Six lead runs come down from under a 340 °C hotplate through the deck of its housing, and the hole must stay shut to spills. The opening is a slot with round ends in a raised rim, 36.2 × 16.2 mm at the rim's top and 35.8 × 15.8 mm 6 mm lower; the rim is 40.4 × 20.4 mm outside at its top. From the slot's centre, two heater leads pass at (±12.5, 3.2), two sensor pairs at (±2.75, 4) and two earth wires at (±5, −4.5); heater and earth leads are 0.75 mm², the sensor leads AWG26. A pan leaves an opening of 43.8 × 23.8 mm round the rim's top. It goes in by hand, without adhesive, 15,000 times a year.

Heat from above and a push fit without glue both call for silicone, compression-moulded and parted under the head.

The plug follows the slot but is about 0.34 mm larger on every side. Its 2° taper matches that of the opening, so the squeeze is the same from top to bottom. It reaches 6 mm down. Below the top it is hollow, with walls of roughly 2 mm, so it gives way under the thumb where a solid block would resist.

A head 39.2 × 19.2 mm and 1.5 mm thick covers the joint, stops the plug at the right depth and stays about 2 mm clear of the pan. The web that the leads cross is 3.5 mm thick, head included. Its eight holes are small so that the rubber grips the insulation: 1.6 mm for the four heater and earth leads, 0.7 mm for the four sensor wires; the fit has to be tried on the chosen wires. A sensor pair doesn't share a 1.6 mm hole, which would let spills through: two wires about 0.9 mm thick measure 4.6 mm round, while the hole measures 5.0 mm. So each pair has two holes, 1.8 mm apart, with one wire in each.

The part in build123d (millimetres):

```python
"""Lead grommet. Seals the deck round the plate's leads, and grips them.

The slot's centre is at x = 0, y = -46, and the rim's top at z = 63.5.
"""

from build123d import *

DECK_Z = 59.5
HEATER_R = 44
HEATER_GAP = 26
ELBOW_R = 7.5
RIM_H = 4
LEAD_Y, LEAD_SLOT, LEAD_HOLE, GROMMET_HEAD, GROMMET_WALL = -46, (36, 16), 1.6, 1.5, 2
SENSORS = [(-2.75, -42), (2.75, -42)]
WIRE_HOLE, WIRE_PITCH = 0.7, 1.8  # each sensor has two wires, with a hole for each
EARTH_HOLES = [(5, -50.5), (-5, -50.5)]
ELBOW = Rot(0, 0, HEATER_GAP) * Pos(-ELBOW_R, -HEATER_R)
COLD_ENDS = [(side * ELBOW.position.X, ELBOW.position.Y) for side in (-1, 1)]
RIM_Z = DECK_Z + RIM_H


def lead_slot(grow=0):
    with BuildSketch() as sketch:
        with Locations((0, LEAD_Y)):
            SlotOverall(LEAD_SLOT[0] + 2 * grow, LEAD_SLOT[1] + 2 * grow)
    return sketch.sketch


with BuildPart() as grommet:
    with BuildSketch(Plane.XY.offset(RIM_Z)):
        add(lead_slot(1.6))
    extrude(amount=GROMMET_HEAD)
    with BuildSketch(Plane.XY.offset(RIM_Z)):
        add(lead_slot(0.45))
    extrude(amount=-RIM_H - 2, taper=2)
    with BuildSketch(Plane.XY.offset(RIM_Z - GROMMET_WALL)):
        add(lead_slot(0.2 - GROMMET_WALL))
    extrude(amount=-RIM_H, mode=Mode.SUBTRACT)
    with Locations(*[(*at, RIM_Z) for at in COLD_ENDS + EARTH_HOLES]):
        Hole(LEAD_HOLE / 2)
    with Locations(*[(x, y + side * WIRE_PITCH / 2, RIM_Z) for x, y in SENSORS for side in (-1, 1)]):
        Hole(WIRE_HOLE / 2)

result = grommet.part
```
